- Carries the electrics in a cart's sealed control box, 1,196 x 196 inside; 60 a year.
- Datum: box centre, u long, v short.
- Four M6 standoffs at (±553, ±78), 12 long, pressed through the box's 2 mm back; they stand 10 high inside.
- Rear cables enter at u = 195: one 13 thick at each of v = ±55, and three of 6 at v = 0. Each place has a push-in grommet for a 30 hole.
- Units have 5 mm feet and M5 x 10 screws, no nuts. Centre; screw spacing:
  - controllers (±450, 0); 164 x 114
  - isolator (-57, 55); 74 x 54
  - fuse holder (65, 55); 96
  - branch fuses (125, 0); 66
  - contactor (-181, 55); 100
  - resistor (-290, 76); 66
  - safety relay (-270, -72); 108
  - minus bar (77, -55); 70
  - receiver (320, 0); 92 along v
  - converter (255, 0); 104 along v
- Circuit board at (-100, -40): ten pressed posts, 4.2 holes, 5 x 2, pitch 46 x 60.
- Units weigh 4.7 kg; the controllers give off heat.

The units are wired together on the bench and go into the box as one panel, so the screws must hold without nuts. At 5 mm the plate gives an M5 screw one diameter of thread, which suits units of 1.4 kg at most. The grommets are ordered to fit that thickness.

The outline is 1,130 x 184 with 5 mm corners. That leaves 33 mm at each end for cable entries and 6 mm above and below for sliding it in. Four 6.6 mm holes match the standoffs, and three of 30 mm take the grommets. There are 28 threads for the units and ten holes of 4.2 mm for the board's posts.

S235 spreads the controllers' heat and is cheap at this size. The outline and large holes are laser-cut; the small ones are drilled in a jig. The finish is 8 µm of zinc, since a coat of paint would clog the threads and insulate the controllers' feet.

The part in CadQuery (millimetres):

```python
"""Mounting panel."""

import cadquery as cq

SIDES = (-1, 1)
CORNERS = [(sx, sy) for sx in SIDES for sy in SIDES]  # the signs of u and v at the four corners
PANEL_W = 1130
PANEL_H = 184
PANEL_T = 5
PANEL_HOLE = 30
PANEL_SCREWS = [(su * 553, sv * 78) for su, sv in CORNERS]
BACK_GLAND_U = 195
BACK_GLANDS = (55, 0, -55)
UNITS = {
    "Controller": ((450, 0), (180, 130), (164, 114)),
    "Fuse holder": ((65, 55), (110, 44), (96, 0)),
    "Branch fuses": ((125, 0), (80, 50), (66, 0)),
    "Isolator": ((-57, 55), (90, 68), (74, 54)),
    "Contactor": ((-181, 55), (116, 60), (100, 0)),
    "Precharge resistor": ((-290, 76), (80, 26), (66, 0)),
    "Safety relay": ((-270, -72), (122, 32), (108, 0)),
    "Minus bar": ((77, -55), (84, 36), (70, 0)),
    "Receiver": ((320, 0), (50, 104), (0, 92)),
    "Converter": ((255, 0), (60, 116), (0, 104)),
}
BOARD_AT = (-100, -40)
BOARD_HOLES = [(k * 46, sv * 30) for k in range(-2, 3) for sv in SIDES]
SMALL_STANDOFF_HOLE = 4.2


def unit_screws(unit):
    """Where a unit's screws stand about its middle."""
    along_u, along_v = UNITS[unit][2]
    return sorted({(su * along_u / 2, sv * along_v / 2) for su, sv in CORNERS})


UNIT_SPOTS = [("Controller", (-UNITS["Controller"][0][0], 0))] + [(unit, middle) for unit, (middle, _, _) in UNITS.items()]
UNIT_SCREWS = [(u + du, v + dv) for unit, (u, v) in UNIT_SPOTS for du, dv in unit_screws(unit)]
BOARD_POSTS = [(BOARD_AT[0] + u, BOARD_AT[1] + v) for u, v in BOARD_HOLES]


def make_mounting_panel():
    panel = (
        cq.Workplane("XY")
        .box(PANEL_W, PANEL_H, PANEL_T, centered=(True, True, False))
        .edges("|Z")
        .fillet(5)
    )
    return (
        panel.faces(">Z")
        .workplane(origin=(0, 0, 0))
        .pushPoints(PANEL_SCREWS)
        .hole(6.6)
        .pushPoints(UNIT_SCREWS)
        .hole(5)
        .pushPoints(BOARD_POSTS)
        .hole(SMALL_STANDOFF_HOLE)
        .pushPoints([(BACK_GLAND_U, v) for v in BACK_GLANDS])
        .hole(PANEL_HOLE)
    )


result = make_mounting_panel()
```
